We need the moving half of the end stop for a robot's turning frame, 150 a year. It hangs from the flat underside of the frame's steel floor plate and travels round the turning axis.

The fixed half is a block centred at radius 270 mm with a urethane buffer on each side. The buffers are 50 mm in diameter, their axes lie 54 mm below the floor plate, and their faces stand 45 mm either side of the block's radial centre line. Your part must meet either buffer flat when its own centre is 12.5 degrees from the block's. A fixed ring lies 82 mm below the floor plate and must not be touched. Nor must the two fixed parts that yours travels between: a round plate of radius 230 mm, and the pedestal's wall, 305 mm from the axis at its nearest.

The drive can push into the stop at its peak torque: 3.83 kN m, or 14.2 kN at the buffer. Worst case, the frame runs into it at its full speed of 150 degrees a second, with 130 kg held 2.62 m from the axis.

A flat meeting at 12.5 degrees settles the shape. Each flank leans 12.5 degrees from the centre line, which gives a wedge 16.4 mm wide at radius 245 and 38.6 mm at radius 295. Two mitre cuts across a 50 mm flat bar of S235 make it, with no milling.

It is 75 mm high. That covers the buffer's face to within 4 mm of its lower edge and leaves 7 mm over the fixed ring.

The push acts 54 mm below the root: 14.2 kN x 54 mm = 767 N m. The wedge's section modulus there is about 5,200 mm³, so the stress is 147 MPa, against 215 at yield in bar this thick. The top is welded all round to the floor plate, which is of the same steel.

That holds a standing push, but not a run-in at full speed. The 130 kg alone then carries 3.1 kJ. The wedge yields at 20.8 kN, and even over a buffer's whole 30 mm that takes up only 0.62 kJ. The wedge can't be made five times as strong: the buffers set its width, and the round plate and the wall limit its length.

So the drive's designer is asked for a safety-rated speed limit that slows the frame to 10 degrees a second before it meets a buffer. It must begin at least 46 degrees ahead of the buffer, because the drive's peak torque needs that much to slow the 130 kg alone. The 130 kg then carries 14 J. If a buffer's force rises evenly, it takes that up before the wedge yields, as long as it gives at least 1.4 mm under 20.8 kN. The drive must no longer push by then: running in at peak torque, it can raise the force to twice 14.2 kN, or 28.4 kN, and the wedge yields. So its torque must also be cut before the frame meets a buffer. Without the limit the dog doesn't stop a run-in at full speed, so the robot must not run until the limit and the cut-off work.

The part in CadQuery (millimetres):

```python
"""Swing dog, about its middle at radius 270: y runs outward, and z up from its lower end to the floor plate at z = 75."""

import math
import cadquery as cq

STOP_RADIUS = 270
STOP_BLOCK = (30, 50, 55)
DOG_H = 75
DOG_WEDGE = 12.5
SWING_BUFFER = (50, 30, 10, 14)


def dog_half_width(y):
    """At y outward from its middle: the flank is parallel to the face of a buffer that it meets."""
    return (STOP_RADIUS + y) * math.tan(math.radians(DOG_WEDGE)) - (STOP_BLOCK[0] / 2 + SWING_BUFFER[1]) / math.cos(math.radians(DOG_WEDGE))


half = STOP_BLOCK[1] / 2

result = (
    cq.Workplane("XY")
    .polyline([(s * dog_half_width(y), y) for s, y in ((1, -half), (1, half), (-1, half), (-1, -half))])
    .close()
    .extrude(DOG_H)
)
```
